- Four of these guide a sliding brake plate over a disc in a robot joint, and stop its upward travel.
- Datum: the disc's underside, z = 0. The disc is 2.5 mm thick, and the pin stays fixed in it for life.
- Sliding plate: 2.5 mm thick with a 5.9 mm hole; its underside moves between z = 8.6 and 11.4, where the pin must stop it.
- A coil spring of 6.5 mm inside diameter stands round the pin, between disc and plate.
- A ratchet sweeps over the pin, its underside at z = 15.6.
- When the brake catches, the raised plate strikes the pin sideways with up to 730 N (estimate).
- Dry, no lubrication.
- Needed: 12,000 a year.

The sideways blow governs. With the plate raised it acts about 10 mm above the disc, so 730 N bends the 5 mm shank at the disc with 730 × 10.15 / 12.3 ≈ 600 MPa. Mild steel would yield. 16MnCr5 has a strong core and takes a hard case where the plate slides; the load and the riveted seat still need a test.

The body is 5.5 mm across: 0.2 mm of play round it in the plate, and 0.5 mm to the spring. A step down to 5 mm sets the pin square on the disc. Its tail is left uncased and spread to 6.2 mm in a countersink, since a rivet cannot unscrew itself as a thread might.

The head is 7 mm wide, to catch the plate round its 5.9 mm hole, and only 0.8 mm thick. It ends at 14.7 mm, 0.9 mm under the ratchet. Everything is round, so the pin is turned from bar.

The part in OpenSCAD (millimetres):

```openscad
// Guide pin.

$fn = 96;

RIVET = 0.6;  // how far a pin's tail is spread
DECK = 85;  // housing's deck
LINING_T = 0.8;
BRAKE_T = 1.5;  // sheet of ring and lever
DISC_T = 2.5;  // sheet of disc and sliding plate
DISC_RECESS = 3.6;
BRAKE_SPACER_L = 4;
PLATE_LIFT = 2.8;
PLATE_FLOAT = 0.3;
GUIDE_D = 5.5;
GUIDE_HEAD = [7, 0.8];  // diameter, height
GUIDE_SHANK = 5;

// levels that follow from the stack of parts
FLOOR_Z = DECK - DISC_RECESS;
DISC_Z = FLOOR_Z + LINING_T;
PRELOAD_Z = DECK + BRAKE_SPACER_L;
PLATE_Z = PRELOAD_Z + BRAKE_T + PLATE_FLOAT;

neck = PLATE_Z + DISC_T + PLATE_LIFT - DISC_Z;

module guide_pin() {
    rotate_extrude()
        polygon([
            [0, 0],
            // tail, as riveted
            [GUIDE_SHANK / 2 + RIVET, 0],
            [GUIDE_SHANK / 2, RIVET],
            [GUIDE_SHANK / 2, DISC_T],
            [GUIDE_D / 2, DISC_T],
            [GUIDE_D / 2, neck],
            [GUIDE_HEAD[0] / 2, neck],
            [GUIDE_HEAD[0] / 2, neck + GUIDE_HEAD[1]],
            [0, neck + GUIDE_HEAD[1]]
        ]);
}

guide_pin();
```
